Please design the support between torso frame and head; the neck is fixed. z counts up from the frame's top face, on the neck's axis, and y points back.

Below: a 10 mm plate with a 32 mm bore and four M4 threads on a 46 mm circle. Above: the head's bracket rests at z 144, with an 18 mm hole and four 3.4 mm holes on a 24.5 mm circle for M3 screws from above. On both circles the holes lie at 45° to the y axis.

The neck cover and the skull are screwed on from behind, with M3 at z 64, 84, 120 and 132. Their seats lie at y +17.

A camera cable has to pass from head to torso under cover; its larger plug measures 12.5 × 5.1 mm. People steady the robot by its head: 200 N sideways at z 227. 100 a year.

Everything here is round about one axis, and the cable wants a hollow middle, so the post is turned from 6061 and its cross holes are drilled in a jig.

The seats at y +17 set a 34 mm outside diameter. A 28 mm bore leaves 3 mm of wall, enough for six turns of M3 thread. The push gives 200 N × 0.223 m = 45 N m just above the foot, and a 34/28 tube has a section modulus of 2,080 mm³: about 21 MPa.

The foot is a 56 mm flange, 4 mm thick, with a 2 mm spigot in the plate's bore. It leaves room for M4 cap heads beside the tube. At the top the bore closes to 18 mm over the last 7 mm, which makes a ring for the bracket's four M3 threads. The plug's diagonal is 13.5 mm, so it still passes.

The part in build123d (millimetres):

```python
"""Neck post. Here z counts from the robot's hip roll axes: the frame's top face, the brief's z 0, lies at 548."""

import math
from dataclasses import dataclass
from build123d import *

PITCH = {2: 0.4, 2.5: 0.45, 3: 0.5, 4: 0.7, 5: 0.8, 6: 1, 8: 1.25}
CORE = {2: 1.6, 2.5: 2.05, 3: 2.5, 4: 3.3, 5: 4.2, 6: 5, 8: 6.8}
CLEAR = {2: 2.2, 2.5: 2.9, 3: 3.4, 4: 4.5, 5: 5.5, 6: 6.6, 8: 9}
LEAD_IN = 0.5  # chamfer on every seat, pilot and pin
SLIP = 0.05  # play of a pilot in its bore
ROOF = (538, 548)
NECK_D, NECK_TOP, NECK_BOLTS, HEAD_BOLTS = 34, 692, (4, 4, 46), (3, 4, 24.5)
NECK_SCREWS, SKULL_SCREWS = (612, 632), (668, 680)


@dataclass(frozen=True)
class HoleNote:
    """One line of a piece's hole table."""
    kind: str
    at: tuple
    out: tuple
    d: float
    depth: float
    through: bool


HOLE_TABLE, TURNED_SECTIONS = [], []  # what the shop drawings list


def sin(degrees):
    return math.sin(math.radians(degrees))


def cos(degrees):
    return math.cos(math.radians(degrees))


def polar(radius, degrees, centre=(0, 0)):
    return centre[0] + radius * cos(degrees), centre[1] + radius * sin(degrees)


def circle_of(bolts, centre=(0, 0)):
    """The holes of a bolt circle, which straddle +y."""
    _, count, circle = bolts
    return [polar(circle / 2, 90 + (k + 0.5) * 360 / count, centre) for k in range(count)]


def on(axis, level, points):
    """Points of a face square to an axis, from their other two coordinates."""
    return [{"x": (level, a, b), "y": (a, level, b), "z": (a, b, level)}[axis] for a, b in points]


def facing(points, out):
    return [Plane(p, z_dir=out).location for p in points]


Y = Vector(0, 1, 0)
Z = Vector(0, 0, 1)


def holes(kind, points, out, d, depth, through=False):
    """Holes from a face that looks along out. kind: drill, flat (counterbore), plunge (with an end mill), sink (countersink for thread d), tap, ream, locate (reamed, with a lead-in) or bore."""
    if not points:
        return
    HOLE_TABLE.extend(HoleNote(kind, tuple(p), tuple(out), d, depth, through) for p in points)
    profile = [(d / 2, 0), (d / 2, -depth)]
    if kind == "tap" and not through:
        profile += [(CORE[d] / 2, -depth), (CORE[d] / 2, -depth - 2 * PITCH[d])]
    elif kind == "sink":
        profile = [(1.12 * d + 0.03, 0), (CLEAR[d] / 2, CLEAR[d] / 2 - 1.12 * d - 0.03), (CLEAR[d] / 2, -depth)]
    elif kind in ("locate", "bore"):
        profile = [(d / 2 + LEAD_IN, 0), (d / 2, -LEAD_IN), (d / 2, -depth)]
    cutter = Solid.revolve(half_section([(0, 0), *profile, (0, profile[-1][1])]), 360, Axis.Z)
    with Locations(*facing(points, out)):
        add(cutter, mode=Mode.SUBTRACT)


def half_section(profile):
    """The face in XZ through (radius, z) corners; a third number chamfers that corner."""
    points = []
    for before, corner, after in zip(profile[-1:] + profile, profile, profile[1:] + profile[:1]):
        here = Vector(corner[0], 0, corner[1])
        ways = [(Vector(p[0], 0, p[1]) - here).normalized() for p in (before, after)]
        points += [here + way * corner[2] for way in ways] if len(corner) > 2 else [here]
    return Face(Wire.make_polygon(points))


def turned(*profile):
    TURNED_SECTIONS.append(half_section(list(profile)))
    revolve(TURNED_SECTIONS[-1], Axis.Z)


foot, r = ROOF[1], NECK_D / 2
with BuildPart() as post:
    turned((r - 3, foot - 2), (16 - SLIP / 2, foot - 2, LEAD_IN), (16 - SLIP / 2, foot), (28, foot), (28, foot + 4, 0.5), (r, foot + 4), (r, NECK_TOP, 0.5), (9, NECK_TOP),
           (9, NECK_TOP - 7), (r - 3, NECK_TOP - 7))
    holes("drill", on("z", foot, circle_of(NECK_BOLTS)), -Z, CLEAR[4], 4, True)
    holes("tap", on("z", NECK_TOP, circle_of(HEAD_BOLTS)), Z, 3, 7, True)
    holes("tap", on("y", r, [(0, z) for z in NECK_SCREWS + SKULL_SCREWS]), Y, 3, 3.5, True)

result = post.part
```
